- Outer ring of a drone motor's rotating bell. It holds fourteen magnets and carries their flux from pole to pole.
- Heights from the motor's mounting face:
  - Magnets: 15 mm long, 5.4 mm wide, from 8 to 23 mm, outer faces on a 33.9 mm circle, bonded in.
  - Bell cap: a spigot of 34.08 mm h7 enters from above, from 20 to 25 mm, its lowest 3 mm cut into teeth that stand between the magnets, and a shoulder 37 mm across rests on the ring at 25 mm.
  - Motor leads pass under the rim in a heat-shrink sleeve, up to 3.6 mm high.
- Below the magnets there must be room for balancing putty, 1.6 mm high.
- Field at the magnets: about 1.2 T.
- Up to 16,000 rpm, outdoors. 8,000 a year.

Flux needs iron, so the ring is mild steel, and the wall follows from the field. Half of each magnet's flux turns each way round the ring: 1.2 T × 5.4 × 15 / 2, through a section of 1.5 × 19 mm, is about 1.7 T. That is close to where mild steel saturates, and a thicker wall would only add spinning mass.

The bore is 34 mm H7. It grips the cap's spigot with 0.03 to 0.08 mm of interference and leaves 0.05 mm behind the magnets for adhesive. The outside is 37 mm, flush with the cap.

The ring runs from 6 to 25 mm. Its lowest 2 mm, below the magnets, takes the putty and adds section for the flux, and the leads' sleeve still clears it by 2.4 mm. Small chamfers at the top guide the spigot in.

I turn and bore it from tube in one chucking, so that bore and outside run true. Paint stops rust outside; the bore stays bare for the press fit and the adhesive. Outdoors, the steel left bare between and below the magnets would rust, and rust creeps under the adhesive and the putty. So that steel gets a thin coat of epoxy, brushed on once the magnets are in and kept off their inner faces, which run only 0.2 mm from the stator. It cures before the bell is balanced, so the putty sits on the coat and evens out its weight too.

CAD program (build123d, mm):

```python
"""Flux ring."""

import math
from build123d import *

STATOR_D = 31
AIR_GAP = 0.2
MAGNET_T = 1.25
BOND = 0.05
BELL_D = 37
BELL_Z = 6
SEAM_Z = 25
RING_BORE = STATOR_D + 2 * (AIR_GAP + MAGNET_T + BOND)  # left unpainted; steel still open once the magnets are in is coated with epoxy


def rounded(corners):
    """A face through corners (x, y) or (x, y, radius)."""
    edges, ends = [], []
    for before, corner, after in zip(corners[-1:] + corners[:-1], corners, corners[1:] + corners[:1]):
        at, radius = Vector(corner[:2]), corner[2] if len(corner) > 2 else 0
        back, on = (Vector(before[:2]) - at).normalized(), (Vector(after[:2]) - at).normalized()
        half = math.radians(back.get_angle(on)) / 2
        ends.append((at + back * (radius / math.tan(half)), at + on * (radius / math.tan(half))))
        if radius:
            edges.append(Edge.make_three_point_arc(ends[-1][0], at + (back + on).normalized() * (radius / math.sin(half) - radius), ends[-1][1]))
    edges += [Edge.make_line(a[1], b[0]) for a, b in zip(ends, ends[1:] + ends[:1]) if (a[1] - b[0]).length > 1e-6]
    face = Face(Wire(edges))
    return face if face.normal_at().Z > 0 else -face


def turned(corners):
    """A turned section through corners (radius, height)."""
    return Plane.XZ * rounded(corners)


inner, outer, edge = RING_BORE / 2, BELL_D / 2, 0.3
with BuildPart() as ring:
    revolve(turned([(inner, BELL_Z), (outer, BELL_Z), (outer, SEAM_Z - edge), (outer - edge, SEAM_Z), (inner + edge, SEAM_Z), (inner, SEAM_Z - edge)]), Axis.Z)

result = ring.part
```
